- Job: in a microplate reader, it stands on an 8 mm aluminium deck and holds the rear ends of a cartridge drawer's two guide rods, with the drawer's motor behind it.
- Datum: the deck's top and the axis of rod A. Both rods are 12 mm, 45 mm above the deck and 224 mm apart.
- Motor: NEMA 17, 42 mm square, with a 22 mm pilot and fixing holes 31 mm square. Its shaft lies straight above rod A, 80 mm over the deck.
- The drawer's rear edge, 22 to 30 mm above the deck, stops against the front face. An M6 sensor, 26 mm up in line with rod B, detects it.
- Loads: 100 N along the motor shaft, either way; 28 N of cartridges on the rods.
- Room: a hood 25 mm outside rod A, an optical box 23 mm outside rod B.
- The space is dark, for optics.
- 600 a year.

The motor decides this part: it pulls with 100 N, 80 mm above the deck, so 8000 N mm tries to tip the plate.

It is laser-cut from 8 mm aluminium 6061, which gives each rod a reamed seat 8 mm deep. Two M4 threads in the bottom edge take screws from under the deck. One lies almost below the motor. It is 4 mm from the edge about which the plate tips, so it takes at most 8000 / 4 = 2000 N.

The bottom edge is milled square after cutting. An error of 0.1 mm across its 8 mm would move the motor axis by 0.1 x 80 / 8 = 1 mm.

The plate is 60 mm high over most of its width, which leaves 9 mm above the bore for rod B. Only in front of the motor does it rise to 104 mm. Its 270 mm width fits between hood and optical box with 1 mm at each end. Black anodising keeps stray light down.

The model, in CadQuery:

```python
"""Bridge, in the reader's own axes: x runs rearward, the deck's top is at z = 142, rod A's axis at y = -162, z = 187."""

import cadquery as cq

PLATE, DECK_Z, BRIDGE_X = 8, 134, 330
DECK = DECK_Z + PLATE
ROD = 12
BUSH_HEIGHT = 15
MOTOR_HOLE = 22.5
DRAWER_Z, DRAWER_RODS, DRAWER_SCREW = 164, (62, -162), (-162, 222)
DRAWER_TOP = DRAWER_Z + PLATE
DRAWER_ROD_Z = DRAWER_TOP + BUSH_HEIGHT
ROD_ENDS = [(y, DRAWER_ROD_Z) for y in DRAWER_RODS]  # in reamed seats
SENSOR = (DRAWER_RODS[0], DRAWER_Z + 4)
BRIDGE_SCREWS = [(0, y) for y in (-160, 50)]  # M4x16
CLEARANCE = {3: 3.4}
PITCH = {4: 0.7}


def blind_tap(d, length, plane, points):
    """A thread 2 deeper than the screw, on a core hole 2 deeper again."""
    return (
        cq.Workplane(plane)
        .pushPoints(points)
        .circle(d / 2)
        .extrude(length + 2)
        .pushPoints(points)
        .circle((d - PITCH[d]) / 2)
        .extrude(length + 4)
    )


bridge = (
    cq.Workplane("YZ", origin=(BRIDGE_X, 0, 0))
    .polyline([(-186, DECK), (84, DECK), (84, 202), (-110, 202), (-138, 246), (-186, 246)])
    .close()
    .extrude(PLATE)
    .pushPoints([DRAWER_SCREW])
    .circle(MOTOR_HOLE / 2)
    .cutThruAll()
    .pushPoints([SENSOR])
    .circle(6 / 2)
    .cutThruAll()
    .pushPoints(ROD_ENDS)
    .circle(ROD / 2)
    .cutThruAll()
    .pushPoints([(DRAWER_SCREW[0] + y, DRAWER_SCREW[1] + z) for y in (-15.5, 15.5) for z in (-15.5, 15.5)])  # NEMA 17
    .circle(CLEARANCE[3] / 2)
    .cutThruAll()
)

screw_plane = cq.Plane(origin=(BRIDGE_X + PLATE / 2, 0, DECK_Z), xDir=(1, 0, 0), normal=(0, 0, 1))
result = bridge.cut(blind_tap(4, 16, screw_plane, BRIDGE_SCREWS))
```
